This lid closes the dry box of a pool cleaning robot against 2 m of water and carries the pump; 20,000 a year. Datum: the box's flat sealing face, z up, y to the rear from the drive shafts' line. The flange spans x ±130, y -82 to 33, and round the pump a radius of 31.5 about (0, 4.5), to y 36, to cover the gasket in the box's groove, with M3 inserts at (±35, -78), (±100, -78), (±126, -52), (±126, -18), (±108, 29) and (±52, 29). At (0, 4.5) hangs a pump motor, 48 across, z 16 to 58, with ears under z 25.5 screwed at x ±31; above it its heat sink, a plug with an O-ring, needs a 40 mm bore, z 61 to 65. A duct is screwed on at (±42, 4.5), z 78. Inside, a board has holes at (±73, -62) and (±73, -30), z 17.6; M8 sockets pass at (±100, -52). Gearmotors, 36 across, lie on y 0, z -27, x ±20 to ±98, and a pack, x ±85, y -67 to -25, topped with 3 mm foam at x ±73 to ±85, ends at z 5: hold both down. On each motor's outer face sits a plate 36 mm square and 3 mm thick, which the lid must keep from sliding inward. A float with 9.2 mm holes at (±50, -56) stands on top, at z 29.

So many posts and seats in one watertight piece call for a moulding, in ABS. Walls and roof are 3.5 mm, the dome's side 3 mm, the flange 4 mm. At 0.02 MPa the roof, 88 mm across inside, sees roughly 0.5 x 0.02 x 88² / 3.5² = 6 MPa, and the dome stiffens it.

The dome rises round the pump motor to z 65. The bore for the plug is formed by the core alone, so no parting line crosses the O-ring's seat, and it has a lead-in.

Hollow posts carry the duct, so that no thick lump sinks. Their screw holes are blind, as are those for motor and board; only the two sockets and the plug pass through the wall. Two hollow pegs place the float.

Ribs hang from the roof onto gearmotors and pack: closing the lid holds them down without more screws. Most inside corners are rounded by 1 to 1.5 mm.

The model, in FreeCAD:

```python
"""Box lid. Here z = 0 is the floor under the robot, and the sealing face lies at z = 112."""

import math
import FreeCAD as App
import Part
from FreeCAD import Vector

THICK_WALL = 3.5
CORNER_R, ROOT_R = 1.5, 1  # inside corners between walls, and at the roots of ribs and bosses
DRAFT, DEEP_DRAFT, PIN_DRAFT = 1, 0.55, 0.6
SMALL = (2.3, 3.2, 7)
AXLE_Z = 85
PUMP_Y = 4.5
BOX_HALF, BOX_FRONT, BOX_REAR, BOX_CORNER = 120, -72, 23, 10
FLANGE_Z = 112
FLANGE_W = 10
FLANGE_T = 4
LID_TOP = 141
FLANGE_SCREWS = ((35, BOX_FRONT - 6), (100, BOX_FRONT - 6), (BOX_HALF + 6, -52), (BOX_HALF + 6, -18), (108, BOX_REAR + 6), (52, BOX_REAR + 6))
MOTOR_D = 36
MOTOR_FACE = 98
PLATE_T = 3
CRADLE_XS = (58, MOTOR_FACE + PLATE_T / 2)
PACK_FRONT = -67
PACK_REAR = -25
PACK_Z = 44
PACK_H = 70
FOAM_GAP = 2.1
PACK_RIB_X = 81.5
PUMP_D = 48
PUMP_Z = 128
PUMP_H = 42
PUMP_EAR_X = 31
DOME_TOP = 177
HEAT_PAD_T = 1
SINK_D = 40
SINK_Z = PUMP_Z + PUMP_H + HEAT_PAD_T
DOME_ROOF = SINK_Z + 2
DUCT_Z = 190
DUCT_POST_X = 42
BOARD_Y = -46
BOARD_Z = 128
BOARD_T = 1.6
BOARD_HOLES = ((73, -16), (73, 16))
BULKHEAD_AT = (100, -52)
BULKHEAD_D = 8
FLOAT_PEG, FLOAT_PEG_D, FLOAT_PEG_H = (50, -56), 9, 14
UP = Vector(0, 0, 1)
DOWN = Vector(0, 0, -1)
RIGHT = Vector(1, 0, 0)


def slope(angle):
    return math.tan(math.radians(angle))


def pair(*solids):
    """The solids and their mirror images on the other side."""
    return [*solids, *(s.mirror(Vector(0, 0, 0), RIGHT) for s in solids)]


def peg(at, way, d, length, draft=DRAFT):
    """A round pin, d across where it starts, that narrows along its way; a negative draft widens it."""
    if draft:
        return Part.makeCone(d / 2, d / 2 - length * slope(draft), length, Vector(*at), way)
    return Part.makeCylinder(d / 2, length, Vector(*at), way)


def pilot(at, way, screw, depth):
    """A blind hole for a tapping screw, from its mouth."""
    return peg(at, way, screw[0], depth, PIN_DRAFT)


def frame(x0, x1, y0, y1, z, r=0):
    """A rectangle at height z, with corners of radius r."""
    if not r:
        return Part.makePolygon([Vector(x0, y0, z), Vector(x1, y0, z), Vector(x1, y1, z), Vector(x0, y1, z), Vector(x0, y0, z)])
    centres = ((x0 + r, y0 + r), (x1 - r, y0 + r), (x1 - r, y1 - r), (x0 + r, y1 - r))
    arcs = [Part.makeCircle(r, Vector(x, y, z), UP, 90 * i - 180, 90 * i - 90) for i, (x, y) in enumerate(centres)]
    edges = []
    for arc, following in zip(arcs, arcs[1:] + arcs[:1]):
        edges += [arc, Part.makeLine(arc.Vertexes[-1].Point, following.Vertexes[0].Point)]
    return Part.Wire(edges)


def block(x0, x1, y0, y1, z0, z1, r=0, draft=DRAFT):
    """A box that has the given plan at z0, and narrows toward z1; a negative draft widens it."""
    k = abs(z1 - z0) * slope(draft)
    return Part.makeLoft([frame(x0, x1, y0, y1, z0, r), frame(x0 + k, x1 - k, y0 + k, y1 - k, z1, r and max(r - k, 0.2))], True, True)


def barrel(y, z, r, half=220):
    return peg((-half, y, z), RIGHT, 2 * r, 2 * half, 0)


def turned(at, *profile):
    """A solid of revolution about the upright axis through at, from corners (radius, z)."""
    x, y = at
    points = [Vector(x + r, y, z) for r, z in profile]
    return Part.Face(Part.makePolygon(points + points[:1])).revolve(Vector(x, y, 0), UP, 360)


def corners(part, where=lambda p: True, longer=0):
    """The edges of a piece's sharp inside corners, chosen by where their middles lie and by their length."""
    found = []
    for edge in part.Edges:
        if edge.Length <= max(longer, 1e-6):
            continue
        middle = edge.valueAt((edge.FirstParameter + edge.LastParameter) / 2)
        if not where(middle):
            continue
        faces = part.ancestorsOfType(edge, Part.Face)
        if len(faces) != 2:
            continue
        a, b = (face.normalAt(*face.Surface.parameter(middle)) for face in faces)
        # Beside an inside corner, a step out of one face and into the other ends in material
        if a.cross(b).Length > 0.5 and part.isInside(middle + (a - b) * 0.05, 1e-6, False):
            found.append(edge)
    return found


def box_block(grow, z0, z1, draft=DRAFT):
    """A drafted block on the plan of the box, so much larger at z0."""
    return block(-BOX_HALF - grow, BOX_HALF + grow, BOX_FRONT - grow, BOX_REAR + grow, z0, z1, BOX_CORNER + grow, draft)


def hanging(x0, x1, y0, y1, z):
    return block(x0, x1, y0, y1, roof + 1, z, draft=DEEP_DRAFT)


roof, top, pump = LID_TOP - THICK_WALL, FLANGE_Z + FLANGE_T, (0, PUMP_Y)
dome, post, depth = PUMP_D / 2 + 4.3, SMALL[2] / 2, 10
shoulder = dome - (DOME_TOP - FLANGE_Z) * slope(DEEP_DRAFT)

lid = box_block(FLANGE_W, FLANGE_Z, top).fuse([peg((*pump, FLANGE_Z), UP, PUMP_D + 15, FLANGE_T), box_block(0, FLANGE_Z, LID_TOP)]).removeSplitter()
lid = lid.makeFillet(THICK_WALL + CORNER_R, [e for e in lid.Edges if abs(e.CenterOfMass.z - LID_TOP) < 0.01])
lid = lid.fuse(turned(pump, (0, FLANGE_Z), (dome, FLANGE_Z), (shoulder, DOME_TOP - 2), (shoulder - 2, DOME_TOP), (0, DOME_TOP))).removeSplitter()
lid = lid.makeFillet(CORNER_R, corners(lid))

# Posts for the duct, bosses for the pump motor's ears, and two hollow pegs that place the float
lid = lid.fuse(pair(turned((DUCT_POST_X, PUMP_Y), (0, LID_TOP - 1), (post + 2.5, LID_TOP - 1), (post + 1.3, DUCT_Z - depth - 4), (post + 0.3, DUCT_Z - depth), (post, DUCT_Z), (0, DUCT_Z)))).removeSplitter()
float_peg = peg((*FLOAT_PEG, LID_TOP), UP, FLOAT_PEG_D, FLOAT_PEG_H).cut(peg((*FLOAT_PEG, LID_TOP), UP, FLOAT_PEG_D - 4, FLOAT_PEG_H, -DRAFT))
lid = lid.fuse(pair(peg((PUMP_EAR_X, PUMP_Y, LID_TOP - 1), UP, SMALL[2], 9), float_peg)).removeSplitter()
lid = lid.cut([box_block(-THICK_WALL, FLANGE_Z, roof), peg((*pump, FLANGE_Z), UP, PUMP_D + 2.6, DOME_ROOF - FLANGE_Z, DEEP_DRAFT)])
lid = lid.makeFillet(CORNER_R, corners(lid, lambda p: abs(p.z - roof) < 0.1))
lid = lid.makeFillet(0.6, corners(lid, lambda p: abs(p.z - DOME_ROOF) < 0.1))  # it clears the rim of the heat sink
lid = lid.cut(pair(peg((DUCT_POST_X, PUMP_Y, roof - 1), UP, SMALL[2], DUCT_Z - depth - 3 - roof, 1.2), pilot((DUCT_POST_X, PUMP_Y, DUCT_Z), DOWN, SMALL, depth)))

# Ribs that hold the gearmotors and the pack down, and the bosses of the board
lid = lid.fuse(pair(hanging(CRADLE_XS[0] - 1.2, CRADLE_XS[0] + 1.2, -9, 9, AXLE_Z + 15).cut(barrel(0, AXLE_Z, MOTOR_D / 2)),
                    hanging(CRADLE_XS[1] - 1.2, CRADLE_XS[1] + 1.2, -15.5, 15.5, AXLE_Z + MOTOR_D / 2),
                    hanging(PACK_RIB_X - 1.4, PACK_RIB_X + 1.4, PACK_FRONT + 4, PACK_REAR - 4, PACK_Z + PACK_H + FOAM_GAP))).removeSplitter()
lid = lid.fuse(pair(*(peg((x, BOARD_Y + y, BOARD_Z + BOARD_T), UP, SMALL[2] - 0.5, roof - BOARD_Z, -DRAFT) for x, y in BOARD_HOLES))).removeSplitter()
lid = lid.makeFillet(ROOT_R, corners(lid, lambda p: abs(p.z - roof) < 0.1) + corners(lid, lambda p: abs(p.z - LID_TOP) < 0.1, 30))

# Two fingers reach behind each motor plate. With the lid off, the motor slides inward out of its drive shaft.
plate = block(MOTOR_FACE - 0.1, MOTOR_FACE + 5, -20, 20, AXLE_Z + MOTOR_D / 2, AXLE_Z + 10, draft=-4)
lid = lid.fuse(pair(*(hanging(MOTOR_FACE - 5, CRADLE_XS[1], y - 1.2, y + 1.2, AXLE_Z + 14.5).cut(plate) for y in (-13.5, 13.5)))).removeSplitter()
lid = lid.cut(pair(*(pilot((x, BOARD_Y + y, BOARD_Z + BOARD_T), UP, SMALL, 9) for x, y in BOARD_HOLES), pilot((PUMP_EAR_X, PUMP_Y, roof), UP, SMALL, 9),
                   peg((*BULKHEAD_AT, roof - 1), UP, BULKHEAD_D + 0.2, 6, 0), *(peg((x, y, FLANGE_Z), UP, 3.3, FLANGE_T, -DRAFT) for x, y in FLANGE_SCREWS)))
r = SINK_D / 2  # the seat of the heat sink's O-ring, with a lead-in
lid = lid.cut(turned(pump, (0, DOME_ROOF), (r + 0.4, DOME_ROOF), (r + 0.03, DOME_ROOF + 0.8), (r - 0.01, DOME_TOP), (0, DOME_TOP)))

result = lid
Part.show(result)
```
